Please design the screw cap that closes the battery tube of a pocket laser. It also houses a push switch under a soft boot and holds the wrist cord.

The cap's outer end is the datum; positions run into the pen, in mm. The tube's end lies at 6.0, with an M17 × 0.5 male thread 5.1 long; its 18.6 body starts at 12.2. A brass switch cup has a flange 16.2 across from 4.4 to 6.0; it must stay in the cap when that is unscrewed, and the tube bears on it. The boot has a rim 14.6 across and 0.7 thick, to be squeezed by 0.1 under that flange, and a 10.8 dome that ends at 0.5.

Loads are 10 N from the battery spring and a 50 N jerk on a cord up to 0.8 thick. Users turn the cap by hand. 50,000 a year.

A fine thread, a press seat and a cord hole in one small piece suit turning from bar. Aluminium 6061-T6 keeps it light, and anodising protects it from sweat.

The inside steps down from the mouth. The thread runs from 12 to 6.9, followed by a 17.2 relief that clears the tube's crests. Next comes a 16.15 seat, in which the 16.2 flange is pressed and stays. A 15 mm pocket, 0.6 deep, squeezes the 0.7 boot rim. An 11 mm hole lets the dome through.

The cap is 18.6 across and 12 long. It ends 0.2 short of the tube's body, so the tube bears on the flange and not on the cap.

A recess round the dome leaves 0.9 for the cord, which enters by a 1.6 cross hole, 2.3 from the end. The metal behind the hole shears over about 8 mm²: 50 N gives 6 MPa.

The model, in CadQuery:

```python
"""Tail cap."""

import cadquery as cq

PRESS = 0.05
TAIL_D, TAIL_L, TAIL_R, RECESS_D, RECESS_MOUTH, RECESS_DEPTH = 18.6, 12, 0.6, 12.6, 14.2, 3.1
LANYARD_AT = 2.3
LANYARD_D = 1.6
TAIL_THREAD = 17
TAIL_RELIEF = 1.1
TAIL_UNDERCUT = 17.2  # the cap's thread relief clears the barrel's crests once both are anodised
TAIL_GAP = 0.2  # the cap stops on the switch cup's flange, short of the barrel's shoulder and end
BOOT_HOLE = 11
BOOT_SEAT_D = 15
TAIL_FLOOR = 3.8
CUP_AT = 4.4
CUP_FLANGE_D = 16.2
CUP_FLANGE_T = 1.6
BARREL_AT = CUP_AT + CUP_FLANGE_T
TAIL_STEP = BARREL_AT - TAIL_GAP


def turned(points):
    """A round piece about Z, from (diameter, z) corners."""
    return (
        cq.Workplane("XZ")
        .polyline([(d / 2, z) for d, z in points])
        .close()
        .revolve(360, (0, 0), (0, 1))
    )


seat, relief = CUP_FLANGE_D - PRESS, TAIL_STEP + TAIL_RELIEF
cap = turned([(RECESS_MOUTH, 0), (TAIL_D, 0), (TAIL_D, TAIL_L), (TAIL_THREAD + 0.1, TAIL_L), (TAIL_THREAD, TAIL_L - 0.05),
              (TAIL_THREAD, relief), (TAIL_UNDERCUT, relief), (TAIL_UNDERCUT, TAIL_STEP),
              (seat, TAIL_STEP), (seat, CUP_AT), (BOOT_SEAT_D, CUP_AT), (BOOT_SEAT_D, TAIL_FLOOR), (BOOT_HOLE, TAIL_FLOOR), (BOOT_HOLE, RECESS_DEPTH),
              (RECESS_D, RECESS_DEPTH), (RECESS_D, (RECESS_MOUTH - RECESS_D) / 2)])
cap = cap.faces("<Z").edges(cq.selectors.RadiusNthSelector(-1)).fillet(TAIL_R)

lanyard = (
    cq.Workplane(cq.Plane(origin=(0, 0, LANYARD_AT), xDir=(0, 0, 1), normal=(-1, 0, 0)))
    .circle(LANYARD_D / 2)
    .extrude(TAIL_D)
)

result = cap.cut(lanyard)
```
